- Job: the spine of a linear slide module, 326 mm between its end plates.
- Datum: x from the motor end, y from the centre plane, z from the underside.
- Rail: 12 mm wide, foot at z 14; ten M3 screws at 25 mm pitch from x 75.75.
- Bearing block: 29.6 mm wide, stands at z 15; M4 screws at x 29.5 and 62.5, y ±10; 4 mm m6 dowels at the same x, y 0, 6 mm deep from z 14.
- End plate: sole 29.94 mm wide, centred sideways, stands at z 15; M4 screws at x 314, y ±10.
- Motor plate: key 29.94 mm wide, reaches 2 mm in from x 0, centred sideways, stands at z 15.
- Both end faces: two M4 screws at y ±15, z 9.
- The carriage passes at z 26; its guide block, 27 mm wide, runs along the rail with its underside at z 17.
- Buyers use M5 T-nuts 10 × 10 mm (20-series slot 6) below, inserted with the end plates on, and DIN 562 M4 nuts at the sides.
- Load: 1,700 N between block and end plate, at z 42.
- 1,500 a year.

The section is constant apart from holes, and it needs undercut slots below and at both sides. That suits a 6063-T6 extrusion, sawn to 326 mm.

An extruded surface is not true enough for rail and bearings. The die leaves stock in the channel, and one milling setting cuts the 30 mm channel with its floor at z 15, a groove 12.06 mm wide and 1 mm deep for the rail, and the reamed dowel holes.

The section is 44 × 24 mm. The side walls are 7 mm thick, and the side slots take 4.3 mm of that. The M4 holes for the soles run through into the foot slots, which leaves 8.5 mm of thread. The end holes are tapped 14 mm deep in solid metal between the slots. A 14 mm window in each foot slot lets T-nuts in with the plates fitted.

CAD program (build123d, mm):

```python
"""Base."""

from build123d import *

EDGE = 0.5  # broken edges and lead-ins
SLIP = 0.06  # play of spigots, keys and grooves
TAP_DRILL = {2.5: 2.05, 3: 2.5, 4: 3.3}
BASE_L, BASE_W, BASE_H = 326, 44, 24
CHANNEL_W, FLOOR_Z, SEAT_Z = 30, 15, 14  # milled channel and rail groove
SIDE_SLOT_Z, SIDE_SLOT_W, SIDE_LIP = 17.5, 4.5, 1.5
SIDE_NUT_W, SIDE_NUT_H = 7.4, 2.8  # for DIN 562 M4 square nuts, slid in with the motor plate off
FOOT_SLOT_PITCH, FOOT_SLOT_W, FOOT_LIP = 20, 6.2, 1.8  # slot 6 of the 20 profile series, for M5 T-nuts 10 x 10
FOOT_ROOM_W, FOOT_FLANK, FOOT_DEPTH = 11, 1.6, 6.5  # its room: upright flanks, then 45 degrees up to the roof
WINDOW_X, WINDOW_L, WINDOW_R = 14, 14, 2.5  # lets the T-nuts into the foot slots with both plates on
PORT_PITCH, PORT_Z = 30, 9
PORT_THREAD, PORT_DRILL = 14, 16  # drilled and tapped in solid metal
DIE_R = 0.5  # corners of the extrusions
RAIL_W = 12
RAIL_PITCH = 25
RAIL_HOLES = 10
RAIL_THREAD, RAIL_DRILL = 7.5, 9.5
SOLE_PITCH = 20
SOLE_END = 5
BLOCK_ROWS, END_ROW = (29.5, 62.5), 314  # a row of screws on each side of the block, and one inside the end plate
SOLE_X = (BLOCK_ROWS[0] - SOLE_END, BLOCK_ROWS[1] + SOLE_END)
END_SOLE_L = BASE_L - END_ROW + SOLE_END
DOWEL_D = 4
DOWEL_DEPTH = 6
DOWEL_DRILL, DOWEL_RUN = 3.8, 1  # pilot hole beyond the reamed length
RAIL_X = (SOLE_X[1] + BASE_L - END_SOLE_L) / 2
PORTS = [(s * PORT_PITCH / 2, PORT_Z) for s in (-1, 1)]
RAIL_SCREWS = [(RAIL_X + (k - (RAIL_HOLES - 1) / 2) * RAIL_PITCH, 0) for k in range(RAIL_HOLES)]
FOOT_SLOT_Y = (-FOOT_SLOT_PITCH / 2, FOOT_SLOT_PITCH / 2)
BLOCK_SCREWS = [(x, s * SOLE_PITCH / 2) for x in BLOCK_ROWS for s in (-1, 1)]
END_SCREWS = [(END_ROW, s * SOLE_PITCH / 2) for s in (-1, 1)]
DOWELS = [(x, 0) for x in BLOCK_ROWS]
DOWN = (Align.CENTER, Align.CENTER, Align.MAX)
ON_FOOT = (Align.CENTER, Align.MIN)


def across(x, way=1):
    """The plane across the travel at x, facing +x or -x; its second axis is z."""
    return Plane((x, 0, 0), x_dir=(0, way, 0), z_dir=(way, 0, 0))


def level(z, way=1):
    """The level plane at z, facing up or down; its first axis is x."""
    return Plane((0, 0, z), x_dir=(1, 0, 0), z_dir=(0, 0, way))


def bore(d, depth, lead_in=0.0):
    """A cutter for a hole that goes down from z = 0, with a 45 degree lead-in."""
    with BuildPart(mode=Mode.PRIVATE) as tool:
        Cylinder(d / 2, depth, align=DOWN)
        if lead_in:
            Cone(d / 2, d / 2 + lead_in, lead_in, align=DOWN)
    return tool.part


def tapped(m, thread, drill):
    """A cutter for a blind tapped hole that goes down from z = 0."""
    with BuildPart(mode=Mode.PRIVATE) as tool:
        Cylinder(m / 2, thread, align=DOWN)
        Cylinder(TAP_DRILL[m] / 2, drill, align=DOWN)
    return tool.part


def dowel_hole(d):
    """A cutter for a blind reamed hole that goes down from z = 0."""
    with BuildPart(mode=Mode.PRIVATE) as tool:
        add(bore(d, DOWEL_DEPTH, EDGE))
        add(bore(DOWEL_DRILL, DOWEL_DEPTH + DOWEL_RUN))
    return tool.part


def base_section(stock=0.0):
    """The base's section in (y, z); stock is what the die leaves to mill off in the channel, 0 for the finished base."""
    with BuildSketch(mode=Mode.PRIVATE) as section:
        Rectangle(BASE_W, BASE_H, align=ON_FOOT)
        with Locations(*[(y, 0) for y in FOOT_SLOT_Y]):
            Rectangle(FOOT_SLOT_W, FOOT_LIP, align=ON_FOOT, mode=Mode.SUBTRACT)
            with Locations((0, FOOT_LIP)):
                Rectangle(FOOT_ROOM_W, FOOT_FLANK, align=ON_FOOT, mode=Mode.SUBTRACT)
            with Locations((0, FOOT_LIP + FOOT_FLANK)):
                Trapezoid(FOOT_ROOM_W, FOOT_DEPTH - FOOT_LIP - FOOT_FLANK, 45, align=ON_FOOT, mode=Mode.SUBTRACT)
        for side in (-1, 1):
            with Locations((side * (BASE_W - SIDE_LIP) / 2, SIDE_SLOT_Z)):
                Rectangle(SIDE_LIP, SIDE_SLOT_W, mode=Mode.SUBTRACT)
            with Locations((side * (BASE_W / 2 - SIDE_LIP - SIDE_NUT_H / 2), SIDE_SLOT_Z)):
                Rectangle(SIDE_NUT_H, SIDE_NUT_W, mode=Mode.SUBTRACT)
        fillet(section.vertices(), DIE_R)
        with Locations((0, FLOOR_Z + stock)):
            Rectangle(CHANNEL_W - 2 * stock, BASE_H, align=ON_FOOT, mode=Mode.SUBTRACT)
    return section.sketch


with BuildPart() as base:
    extrude(across(0) * base_section(), BASE_L)
    with BuildSketch(across(0)):  # groove for the MGN12 rail
        with Locations((0, SEAT_Z)):
            Rectangle(RAIL_W + SLIP, FLOOR_Z - SEAT_Z, align=ON_FOOT)
    extrude(amount=BASE_L, mode=Mode.SUBTRACT)
    with Locations(level(SEAT_Z)):
        with Locations(*RAIL_SCREWS):
            add(tapped(3, RAIL_THREAD, RAIL_DRILL), mode=Mode.SUBTRACT)
        with Locations(*DOWELS):
            add(dowel_hole(DOWEL_D), mode=Mode.SUBTRACT)
    with Locations(level(FLOOR_Z)):  # M4 for the soles, through into the foot slots
        with Locations(*BLOCK_SCREWS, *END_SCREWS):
            add(bore(4, FLOOR_Z - FOOT_LIP), mode=Mode.SUBTRACT)
    with BuildSketch():
        with Locations(*[(WINDOW_X, y) for y in FOOT_SLOT_Y]):
            RectangleRounded(WINDOW_L, FOOT_ROOM_W, WINDOW_R)
    extrude(amount=FOOT_LIP + DIE_R, mode=Mode.SUBTRACT)
    with Locations(across(0, -1), across(BASE_L)):
        with Locations(*PORTS):
            add(tapped(4, PORT_THREAD, PORT_DRILL), mode=Mode.SUBTRACT)

result = base.part
```
